Eight supports stop the thin face sheet of a magnetic gripper from bowing toward its lid, so 1,200 are needed a year. From the sheet's inner side, the lid's underside is 47.5 mm up. An M4 stud stands 8 mm up from the sheet, with a plain neck in its first 1.5 mm. At four of the eight places an M4 screw also reaches 8.2 mm down from the lid; the others only touch it. A plate full of strong magnets slides up and down round each support, which passes through a 12 mm hole in it. In the worst case one support takes the whole 750 N that presses on the sheet.

The support is a strut among magnets, so it should be non-magnetic. I saw it from 8 mm hexagon bar in 6061-T6, then face and tap the ends. The hexagon gives a spanner its grip, and its 9.24 mm corners leave 1.4 mm to the plate's hole on every side.

Both ends are alike, so the piece cannot go in upside down and serves all eight places. Each has an M4 thread to 11 mm, drilled to 14 mm. The first 1.5 mm is opened to 4.5 mm; without this the stud's plain neck would keep the post off the sheet.

The ends are chamfered to a 7.8 mm circle. That leaves a bearing ring of 31.9 mm², and 750 N on it gives 23.5 MPa, far below what the alloy takes.

The model, in CadQuery:

```python
"""Post."""

import math

import cadquery as cq

TAP_DRILL = {3: 2.5, 4: 3.3, 6: 5, 8: 6.8}
CLEARANCE = {4: 4.5, 8: 9}
SCREW = 4
SCREW_THREAD, SCREW_DRILL = 11, 14  # depths of a blind M4 hole
BOX_H = 58
LID_T = 8
LID_Z = BOX_H - LID_T
FACING_T, FACE_T = 0.5, 2  # rubber, and the stainless sheet that it is stuck to
WALL_Z = FACING_T + FACE_T
POST_AF, POST_L = 8, LID_Z - WALL_Z
POST_D, POST_CHAMFER = 9.4, 0.8  # the ends are chamfered from just over the hexagon's corners
POST_RELIEF = 1.5  # clears the plain neck of the stud

hexagon = cq.Workplane("XY").polygon(6, POST_AF / math.cos(math.pi / 6)).extrude(POST_L)
post = (
    cq.Workplane("XY")
    .circle(POST_D / 2)
    .extrude(POST_L)
    .edges("%CIRCLE")
    .chamfer(POST_CHAMFER)
    .intersect(hexagon)
)
for end in (">Z", "<Z"):
    for diameter, depth in (
        (CLEARANCE[SCREW], POST_RELIEF),
        (SCREW, SCREW_THREAD),
        (TAP_DRILL[SCREW], SCREW_DRILL),
    ):
        post = post.faces(end).workplane(origin=(0, 0, 0)).hole(diameter, depth)

result = post
```
